Please design the outer shell of a toy robot's right shin and foot; an inner shell closes it. x runs to the rear, y up from the floor, z outward from the robot's middle.

- Drive case: within x −33 to 41, y 1 to 38, out to z 53.6, and to 54.3 round the axles. Two 3 mm pegs at (−15, 21) and (9, 26) reach z 56.4.
- Wheels, z 54.5 to 60.5: 24 mm at (29, 12) and 14 mm at (−30, 7). They carry the robot.
- Thigh: swings 20° each way about (3, 96) in a 6 mm hole. It ends at z 50.3 within R11.3 of that axis, and at about z 57 outside it. Its kneecap, R18.5 about the same axis, dips into this shell in front and ends at z 50.3 too. At the end of the swing the thigh's front must land on this shell at y 94.5.
- Link: its 7.6 mm eye ends at z 39.5 on a steel pin, 3 × 28 mm, at (19, 93), centred on z 36.
- Motor leads: a pair, 0.9 mm each, comes down from the thigh through (−10.5, 66) at z 43. A sleeve shrunk on it, 2.8 × 5 mm, must catch there when the leads are pulled up.
- Inner shell: 2.6 × 8 screws from inside at (−42, 14), (−11.5, 79.3), (29, 63), (39, 32) and (3, 96).

An ankle pulled back with 20 N loads the link pin with 160 N, half of it here. 100,000 a year.

One shell has to hold the drive, bear the knee and look like a boot. That much shape at this volume means a moulding, in ABS with 1.7 mm walls, drawn along z.

The seam is not flat. It lies at z 44.5 in the foot, halfway through the drive, and sweeps in to z 36 at the knee, halfway through the thigh. Each shell then draws cleanly.

The sole is at y 2, so the wheels stand 2 mm proud through two windows. Two sockets bored 3.15 mm take the case's pegs. At the knee, an ear of R11 starts at z 50.5, 0.2 mm from the thigh. The boss inside it is both the thigh's pivot and the thread for a screw.

The link's pin sits in a blind seat from z 39.7 to 50.1. Half of 160 N on 3 × 10 mm is under 3 MPa. A slotted rib inside holds the motor's leads. Ankle disc, cuff and foot band are raised decoration.

CAD program (build123d, mm):

```python
"""Right shin outer. It is drawn as the left one, with z outward, and mirrored at the end: in the result outward is -z."""

import math
from functools import cache, reduce
from build123d import *

WALL, RIB = 1.7, 1.3
DRAFT, RIB_DRAFT, PIN_DRAFT = 1.5, 0.7, 0.55
PLAY = 0.2
LEAD_IN = 0.5
PEG_D = 3
COVE = 0.8
WINDOW_DRAFT = 3.5  # of a deep notch's edges, beside which the mould's halves shut on each other
FAR = 70
PILOT_D, CLEAR_D, WELL_D = 2.15, 2.9, 5.4
BOSS_D, TUBE_D, SEAT, SPIGOT = 5.4, 8, 2.4, 1
LEAD_D = 0.9
SHIN_CLIP = (-10.5, 66, 43)
KNEE = (3, 96)
LINK_OFFSET = (16, -3)
SWING = 20
LEG_Z, FOOT_Z, SOLE = 36, 44.5, 2
LEG_SEAM = (36, FOOT_Z, 88, LEG_Z)
SHOE_ROWS = [(0, -50, 49.5, 13.5, 75.5, 2.7), (9, -51.5, 50.5, 12.7, 76.3, 2.7), (18, -51.3, 50.5, 12.7, 76.3, 2.7), (27, -48, 49, 14, 75, 2.6), (35, -42, 46, 17.5, 71.5, 2.5), (41, -34, 32, 22.5, 66.5, 2.4), (45.5, -24.5, 15, 29, 60, 2.3), (47.5, -16, 4, 36, 53, 2.2)]
SHIN_ROWS = [(28, -19, 41, 20, 69, (2.4, 2.6)), (38, -19.5, 46, 16, 73, (2.4, 2.6)), (50, -18, 45, 16, 72, (2.4, 2.6)), (62, -16.5, 40, 17, 68, (2.4, 2.6)), (74, -17, 31.5, 17.5, 62, 2.6), (84, -20, 23, 17, 58, 3), (89.5, -24, 20, 15.5, 57.5, 3.2), (96, -21, 18, 17, 55.5, 3.2)]
SHIN_TOP, CUFF_BAND = 94.5, [(-30, 84.3), (-14, 84.3, 20), (-6, 86.5, 1), (-6, 90.8, 1), (-30, 90.8)]
BAND, BAND_H = [(-45, 44), (-37, 36), (-24, 21, 6), (-17, 19, 3), (-10, 9.5, 1), (22, 9.5, 8), (40, 18, 8), (58, 21), (58, 34), (44, 31, 8), (33, 18, 8), (14, 11.5, 10), (-6, 19, 3), (-14, 29, 5), (-20, 33, 6), (-27, 52), (-45, 52)], 0.6
ANKLE, ANKLE_R, ANKLE_FACE_R, ANKLE_HALF = (14, 34), 19.5, 12, 33.3
INSTEP, INSTEP_R, INSTEP_HALF = (-17, 47), 6, 10
EAR_KNEE_R, KNEE_HALF, FORK_HALF, KNEE_R, KNEECAP_R = 11, 24, 14.5, 10.4, 18.5
KNEE_GROOVE_W, KNEE_GROOVE_ANGLE = 1.6, 150
HOCK, HOCK_HALF = [(16.2, 98.8, 4.5), (25.8, 98.8, 6), (25.8, 83.5, 7), (9, 83.5), (9, 94.8), (14.5, 94.8)], 16.5  # the slit behind the knee's ear opens upward, to give the mould's steel room
LINK_Z = 34.5
LINK_W = 10
LINK_EYE_D = 7.6
SHIN_SCREWS = [((-42, 14), FOOT_Z), ((-11.5, 79.3), 37), ((29, 63), 43), ((39, 32), FOOT_Z), (KNEE, LEG_Z)]
KNEE_PIN_D, KNEE_PIN_L, KNEE_PIN_BOSS_D = 3, 28, 6  # the link's lower pivot, a steel pin from wall to wall of the hock
AXLE = (29, 12)
IDLER = (-30, 7)
WHEEL_AT = 10
WHEEL_W = 6
CASE_OUT = 9.1
CASE_PEGS = [(-15, 21), (9, 26)]
LINK_FOOT = (KNEE[0] + LINK_OFFSET[0], KNEE[1] + LINK_OFFSET[1])


def outline(points, z=0, inset=0):
    """A closed outline through (x, y) or (x, y, corner radius), moved in by inset."""
    spots = [Vector(p[0], p[1], z) for p in points]
    hand = math.copysign(1, sum(a.X * b.Y - b.X * a.Y for a, b in zip(spots, spots[1:] + spots[:1])))
    corners = []
    for k, (spot, point) in enumerate(zip(spots, points)):
        before, after = spot - spots[k - 1], spots[(k + 1) % len(spots)] - spot
        a, b = before.normalized(), after.normalized()
        turn = math.atan2(a.cross(b).Z, a.dot(b))
        middle = Vector(0, 0, 1).cross((a + b).normalized())
        spot = spot + middle * (hand * inset / math.cos(turn / 2))
        if len(point) < 3 or abs(turn) < 1e-3:
            corners.append([spot])
            continue
        lead = abs(math.tan(turn / 2))
        radius = max(min(point[2], 0.47 * min(before.length, after.length) / lead) - inset * hand * math.copysign(1, turn), 0.1)
        corners.append([spot - a * radius * lead, spot + middle * math.copysign(radius / math.cos(turn / 2) - radius, turn), spot + b * radius * lead])
    edges = []
    for corner, following in zip(corners, corners[1:] + corners[:1]):
        edges += [Edge.make_three_point_arc(*corner)] if len(corner) == 3 else []
        edges.append(Edge.make_line(corner[-1], following[0]))
    return Wire(edges)


def rectangle(x0, x1, y0, y1, *radius):
    return [(x0, y0, *radius), (x1, y0, *radius), (x1, y1, *radius), (x0, y1, *radius)]


def prism(points, z0, z1, draft=0, inset=0):
    """An outline drawn from z0 to z1, narrowing by the draft angle."""
    if not draft:
        return Solid.extrude(Face(outline(points, z0, inset)), (0, 0, z1 - z0))
    return Solid.make_loft([outline(points, z0, inset), outline(points, z1, inset + abs(z1 - z0) * math.tan(math.radians(draft)))], ruled=True)


def block(x0, x1, y0, y1, z0, z1, draft=0):
    return prism(rectangle(x0, x1, y0, y1), z0, z1, draft)


def rib(x0, x1, y0, y1, tip, root):
    """A wall of these sizes at its tip, thickening toward its root."""
    return block(x0, x1, y0, y1, tip, root, -RIB_DRAFT)


def rod(at, z0, z1, d, draft=0):
    """A round of diameter d at z0, narrowing toward z1 by the draft angle."""
    base = Plane((*at, z0), x_dir=(0.6, 0.8, 0), z_dir=(0, 0, z1 - z0))
    if not draft:
        return Solid.make_cylinder(d / 2, abs(z1 - z0), base)
    return Solid.make_cone(d / 2, d / 2 - abs(z1 - z0) * math.tan(math.radians(draft)), abs(z1 - z0), base)


def turned(points, at=(0, 0, 0), axis=(0, 0, 1), x_dir=(0.6, 0.8, 0)):
    """A body of revolution from its profile (radius, height)."""
    return Plane(at, x_dir=x_dir, z_dir=axis) * Solid.revolve(Plane.XZ * Face(outline(points)), 360, Axis.Z)


def seam_level(seam, y):
    """The height of a seam (y0, z0, y1, z1) that sweeps from one level to another."""
    t = min(max((y - seam[0]) / (seam[2] - seam[0]), 0), 1)
    return seam[1] + (seam[3] - seam[1]) * t * t * (3 - 2 * t)


def beyond(seam, side):
    """All that lies on the other side of a seam."""
    if not isinstance(seam, tuple):
        return block(-200, 200, -200, 400, seam, seam - side * 100)
    y0, z0, y1, z1 = seam
    sweep = Edge.make_bezier(*[(-200, y0 + (y1 - y0) * k / 3, z1 if k > 1 else z0) for k in range(4)])
    corners = [(-200, y, z) for y, z in ((y1, z1), (400, z1), (400, -side * 150), (-200, -side * 150), (-200, z0), (y0, z0))]
    return Solid.extrude(Face(Wire([sweep, *map(Edge.make_line, corners, corners[1:])])), (400, 0, 0))


def even(rows, count):
    """Rows at even steps, on curves that pass through the given ones and never overshoot them."""
    steps = [math.hypot(b[0] - a[0], max(abs(v - u) for u, v in zip(a[1:4], b[1:4]))) for a, b in zip(rows, rows[1:])]
    rates = [[(v - u) / h for u, v in zip(a, b)] for a, b, h in zip(rows, rows[1:], steps)]
    slopes = [rates[0], *([2 * p * q / (p + q) if p * q > 0 else 0 for p, q in zip(a, b)] for a, b in zip(rates, rates[1:])), rates[-1]]
    out = []
    for i in range(count):
        s, k = i * sum(steps) / (count - 1), 0
        while k < len(steps) - 1 and s > steps[k]:
            s, k = s - steps[k], k + 1
        t, h = s / steps[k], steps[k]
        out.append([(1 + 2 * t) * (1 - t) ** 2 * a + t * (1 - t) ** 2 * h * p + t * t * (3 - 2 * t) * b + t * t * (t - 1) * h * q for a, b, p, q in zip(rows[k], rows[k + 1], slopes[k], slopes[k + 1])])
    return out


def body(rows, side, wall=0, seam=0, start=None, end=None, past=0.5, count=18):
    """One side of a smooth solid lofted along Y; with wall, the room inside it (negative: a raised skin).
    start, end: (depth, share of the width that closes too) rounds that end. It reaches a little past the seam."""
    level = (lambda y: seam_level(seam, y)) if isinstance(seam, tuple) else (lambda y: seam)
    rows = [(r[0], r[1], r[2], r[4 if side > 0 else 3], r[5][side < 0] if isinstance(r[5], tuple) else r[5]) for r in rows]
    for way, how in ((1, start), (-1, end)):
        if how:
            (y, x0, x1, z, n), rest = rows[::way][0], rows[::way][1:]
            shares = [(f, (x1 - x0) / 2 * (1 - f) * how[1]) for f in (0.1, 0.25, 0.4, 0.55, 0.7, 0.82, 0.92, 0.98)]
            rows = ([(y + way * how[0] * (1 - math.sqrt(1 - f * f)), x0 + d, x1 - d, level(y) + (z - level(y)) * f, n) for f, d in shares] + rest)[::way]
    rows = even(rows, 80)
    if wall:
        moved = []
        for i, way in ((1, 1), (2, -1), (3, -side)):
            line = []
            for k, row in enumerate(rows):
                a, b = rows[max(k - 1, 0)], rows[min(k + 1, len(rows) - 1)]
                run = math.hypot(b[0] - a[0], b[i] - a[i])
                line.append((row[0] - way * wall * (b[i] - a[i]) / run, row[i] + way * wall * (b[0] - a[0]) / run))
            moved.append(line)
        rows = [(z[0], x0[1], x1[1], z[1], row[4]) if closing else (row[0], *(level_with(line, row[0]) for line in moved), row[4])
                for row, x0, x1, z in zip(rows, *moved) for closing in [start and row[0] < rows[0][0] + start[0] or end and row[0] > rows[-1][0] - end[0]]]
        rows = [r for k, r in enumerate(rows) if all(r[0] > q[0] for q in rows[:k])]
    wires, rows = [], even(rows[::3] + rows[-1:] * ((len(rows) - 1) % 3 > 0), count)
    for k, (y, x0, x1, z, n) in enumerate(rows):
        a, b = rows[max(k - 1, 0)], rows[min(k + 1, count - 1)]
        base, full = level(y) - side * (past + 0.2 * wall), (8 * 2 ** (-1 / n) - 4) / 3
        lean = min(abs(z - base) * math.tan(math.radians(DRAFT)) * min(math.hypot(1, max(abs(b[1] - a[1]), abs(b[2] - a[2])) / (b[0] - a[0])), 2), (x1 - x0) / 8)
        x, top, up = (x0 + x1) / 2, ((x1 - x0) / 2 - lean) * full, base + (z - base) * full
        arch = Edge.make_bspline([(x0, y, base), (x0 + lean * full, y, up), (x - top, y, z), (x + top, y, z), (x1 - lean * full, y, up), (x1, y, base)], [0, 0, 0, 0, 1, 1, 2, 2, 2, 2], 3)
        wires.append(Wire([arch, Edge.make_line((x1, y, base), (x0, y, base))]))
    return Solid.make_loft(wires)


def level_with(line, y):
    """The value of a line of (y, value) at y."""
    k = min(max(sum(p[0] < y for p in line), 1), len(line) - 1)
    (y0, a), (y1, b) = line[k - 1], line[k]
    return a + (b - a) * (y - y0) / (y1 - y0)


def relief(raised, outlines, z0, z1):
    """What the outlines cut from a raised skin."""
    return [s for points in outlines for s in (raised & prism(points, z0, z1, RIB_DRAFT)).solids()]


def ramp(y, seam, side, way):
    """All beyond a wall at y that looks along way and leans by the draft from the seam."""
    lean = way * FAR * math.tan(math.radians(DRAFT))
    return Plane.YZ * prism([(y + lean, seam - side * FAR), (y - lean, seam + side * FAR), (y + way * 30, seam + side * FAR), (y + way * 30, seam - side * FAR)], -FAR, FAR)


def fused(solids):
    return reduce(lambda whole, solid: whole.fuse(solid), solids)


def room(hollows, standing=()):
    """What is taken out of a shell: its hollows, less the ribs and bosses that stand in them."""
    return fused(hollows).cut(*standing) if standing else fused(hollows)


def rounded(form, radius, where=lambda spot: True, inner=False):
    """A form with its sharp outer edges rounded, or its inner ones, where their middles lie as asked. A hollow rounded so leaves coved corners."""
    form, faces, edges = form.solid(), {}, []
    for face in form.faces():
        for edge in face.edges():
            faces.setdefault(edge, []).append(face)
    for edge, pair in faces.items():
        if len(pair) == 2 and where(spot := edge @ 0.5):
            a, b = (face.normal_at(spot) for face in pair)
            edges += [edge] * (a.get_angle(b) > 5 and form.is_inside(spot + (a - b).normalized() * 0.05) == inner)
    return form.fillet(radius, edges)


def proud(features, seam, side):
    """The ends of ribs and bosses that reach across the seam."""
    shifted = (seam[0], seam[1] + side * 0.8, seam[2], seam[3] + side * 0.8) if isinstance(seam, tuple) else seam + side * 0.8
    return [s for feature in features if (end := feature & beyond(shifted, side)) for s in end.solids()]


def pilot(at, start, end):
    """The cored hole in which a screw cuts its thread."""
    return rod(at, start, end, PILOT_D, PIN_DRAFT)


def boss(at, level, side, spigot=SPIGOT):
    """A cored screw boss; its tip is the spigot that pilots the other shell."""
    tip = level - side * spigot
    return rod(at, tip, tip + side * 45, BOSS_D, -RIB_DRAFT) - pilot(at, tip - side * 0.5, tip + side * 50)


def tube(at, level, side):
    return rod(at, level, level + side * 45, TUBE_D, -RIB_DRAFT)


def well(at, level, side):
    """Socket for the spigot, clearance hole, and the well that takes the screw's head."""
    socket, clear, head = (BOSS_D + PLAY) / 2, CLEAR_D / 2, WELL_D / 2
    return turned([(0, -0.5), (socket, -0.5), (socket, SPIGOT), (clear, SPIGOT), (clear, SEAT), (head, SEAT), (head + 0.5, SEAT + 45), (0, SEAT + 45)], (*at, level), (0, 0, side))


def lead_clip(x, y, z, toward_wall, side=1, reach=10):
    """A rib from the shell on that side, with a slot for a pair of leads."""
    wall = rib(*sorted((x - toward_wall * 2.5, x + toward_wall * reach)), y - RIB / 2, y + RIB / 2, z - side * 2.5, z + side * FAR)
    return wall - block(x - LEAD_D / 2 - 0.05, x + LEAD_D / 2 + 0.05, y - 2, y + 2, z + side * (LEAD_D + 0.1), z - side * 3.5, -RIB_DRAFT)


def toward(at, radius, angle):
    return at[0] + radius * math.cos(math.radians(angle)), at[1] + radius * math.sin(math.radians(angle))


def kneecap(side, radius, half, lowest, wall=0, draft=RIB_DRAFT):
    """The thigh's barrel and the cap in front of it, or the room that they sweep in the shin."""
    z0, z1 = LEG_Z - side * (1 + wall), LEG_Z + side * (half - wall)
    sector = prism([toward(KNEE, 4, 10), toward(KNEE, 40, 140), toward(KNEE, 40, lowest), toward(KNEE, 2, 270)], z0 - side, z1 + side, RIB_DRAFT, wall)
    return [rod(KNEE, z0, z1, 2 * (KNEE_R + radius - KNEECAP_R - wall), RIB_DRAFT), rod(KNEE, z0, z1, 2 * (radius - wall), draft) & sector]


@cache
def shoe_form(side, wall=0):
    return body(SHOE_ROWS, side, wall, LEG_SEAM)


def shin_form(side, wall=0):
    return body(SHIN_ROWS, side, wall, LEG_SEAM, past=0.7) - ramp(SHIN_TOP - wall, LEG_Z, side, 1)


def ankle_disc(side, wall=0):
    face, r = ANKLE_HALF - wall, ANKLE_FACE_R
    groove = [(r - 3.3, face), (r - 3.8, face - 0.6), (r - 4.6, face - 0.6), (r - 5.1, face)] * (not wall)
    return turned([(0, 10 - wall), (ANKLE_R + 0.5 - wall, 10 - wall), (ANKLE_R - wall, face - 5 + wall / 2, 2), (r - wall / 3, face, 2), *groove, (0, face)], (*ANKLE, FOOT_Z), (0, 0, side))


def knee_ear(side):
    r, face = EAR_KNEE_R, KNEE_HALF
    return turned([(0, FORK_HALF), (r, FORK_HALF), (r - 0.2, face - 2, 1.5), (r - 3.5, face, 1), (5.9, face), (5.5, face - 0.5), (4.9, face - 0.5), (4.5, face), (0, face)], (*KNEE, LEG_Z), (0, 0, side))


def roll(at, seam, side, radius, half, wall=0):
    return turned([(0, -3 - wall), (radius - wall, -3 - wall), (radius - 0.3 - wall, half - wall, *[1.2] * (not wall)), (0, half - wall)], (*at, seam), (0, 0, side))


def hock(side, wall=0):
    """The barrel across the back of the shin that takes the link."""
    return prism(HOCK, LEG_Z - side * (3 + wall), LEG_Z + side * (HOCK_HALF - wall), RIB_DRAFT, wall)


def ankle_grooves(side):
    """The line that runs level across each ankle disc."""
    face, r = ANKLE_HALF, ANKLE_FACE_R
    line = [(r - 1, face - 0.5), (r + 0.3, face - 0.7), (ANKLE_R - 1.2, face - 4.8), (ANKLE_R - 1.2, face + 1), (r - 1, face + 1)]
    return [Plane((*ANKLE, FOOT_Z), x_dir=(s, 0, 0), z_dir=(0, -s * side, 0)) * prism(line, -0.5, 0.5) for s in (-1, 1)]


def knee_groove(side):
    """The line that runs forward and up from the ring on each ear."""
    r, face = EAR_KNEE_R, KNEE_HALF
    line = [(5.2, face - 0.45), (r - 3.4, face - 0.45), (r - 0.6, face - 2.2), (r + 1, face - 2.8), (r + 1, face + 1), (5.2, face + 1)]
    x, y = toward((0, 0), 1, KNEE_GROOVE_ANGLE)
    return Plane((*KNEE, LEG_Z), x_dir=(x, y, 0), z_dir=(side * y, -side * x, 0)) * prism(line, -KNEE_GROOVE_W / 2, KNEE_GROOVE_W / 2)


def knee_pin_seat(cheek, side):
    r, deep = KNEE_PIN_D / 2 + 0.02, abs(LEG_Z + side * (KNEE_PIN_L / 2 + 0.1) - cheek)
    mouth = r + deep * math.tan(math.radians(PIN_DRAFT))
    return turned([(0, -0.1), (mouth + LEAD_IN, -0.1), (mouth, LEAD_IN - 0.1), (r, deep), (0, deep)], (*LINK_FOOT, cheek), (0, 0, side))


@cache
def shin_shell(side):
    posts = [(boss if side > 0 else tube)(at, z, side) for at, z in SHIN_SCREWS]
    sockets = [rod(at, FOOT_Z + side * (CASE_OUT + 0.05), FOOT_Z + side * 45, PEG_D + 2.4, -RIB_DRAFT) - rod(at, FOOT_Z + side * CASE_OUT, FOOT_Z + side * 46, PEG_D + 0.15, PIN_DRAFT) for at in CASE_PEGS]  # hold the gear case
    (x, y), cheek = LINK_FOOT, LINK_Z + side * (LINK_W / 2 + PLAY)
    pin_boss = [rod(LINK_FOOT, cheek, LEG_Z + side * 20, KNEE_PIN_BOSS_D, -RIB_DRAFT), rib(x + 2, x + 12, y - RIB / 2, y + RIB / 2, cheek + side, LEG_Z + side * 20)]
    shoe = rounded(shoe_form(side, WALL) - ramp(SOLE + WALL, FOOT_Z, side, -1), COVE, lambda spot: spot.Y < SOLE + 2 * WALL and side * (spot.Z - FOOT_Z) > 1)
    hollows = [shoe, shin_form(side, WALL), ankle_disc(side, WALL), roll(INSTEP, FOOT_Z, side, INSTEP_R, INSTEP_HALF, WALL), hock(side, WALL)]
    hollows += [rod(KNEE, LEG_Z - side * 4, LEG_Z + side * (KNEE_HALF - WALL - 0.3), 2 * (EAR_KNEE_R - WALL), RIB_DRAFT), rod(KNEE, LEG_Z + side * FORK_HALF, LEG_Z - side * 3, 2 * EAR_KNEE_R + 0.2, -WINDOW_DRAFT), kneecap(side, KNEECAP_R + 1.2, FORK_HALF, 199 + SWING + 3, draft=WINDOW_DRAFT)[1]]
    hollows.append(block(LINK_FOOT[0] - 10, LINK_FOOT[0] + 3.8, LINK_FOOT[1] - LINK_EYE_D / 2 - 0.4, 105, LINK_Z + side * (LINK_W / 2 + 0.2), LEG_Z - side * 2, -WINDOW_DRAFT))
    windows = [block(x - half, x + half, -2, SOLE + 4, FOOT_Z - side, FOOT_Z + side * (WHEEL_AT + WHEEL_W + 1), WINDOW_DRAFT) for (x, _), half in ((AXLE, 10.8), (IDLER, 8.2))]  # for the wheels
    with BuildPart() as shell:
        add(shoe_form(side))
        add(relief(shoe_form(side, -BAND_H), [BAND], FOOT_Z - side * 2, FOOT_Z + side * 40))
        add(relief(shin_form(side, -BAND_H), [CUFF_BAND], LEG_Z - side * 2, LEG_Z + side * 40))
        add([shin_form(side), ankle_disc(side), knee_ear(side), roll(INSTEP, FOOT_Z, side, INSTEP_R, INSTEP_HALF), hock(side)])
        add([beyond(LEG_SEAM, side), ramp(SOLE, FOOT_Z, side, -1)], mode=Mode.SUBTRACT)
        add(room(hollows, [*posts, *sockets, *pin_boss] + [lead_clip(*SHIN_CLIP, -1)] * (side > 0)), mode=Mode.SUBTRACT)
        add(proud(posts[:-1], LEG_SEAM, side) + [rod(KNEE, LEG_Z - SPIGOT, LEG_Z + 20, BOSS_D, -RIB_DRAFT) - pilot(KNEE, LEG_Z - SPIGOT - 0.5, FAR) if side > 0 else rod(KNEE, LEG_Z, LEG_Z - 20, TUBE_D, -RIB_DRAFT)])
        add(windows + ankle_grooves(side) + [knee_groove(side), knee_pin_seat(cheek, side)] + [well(at, z, side) for at, z in SHIN_SCREWS] * (side < 0), mode=Mode.SUBTRACT)
    return shell.part


part = shin_shell(1)

with BuildPart() as mirrored:
    add(part.mirror(Plane.XY))

result = mirrored.part
```
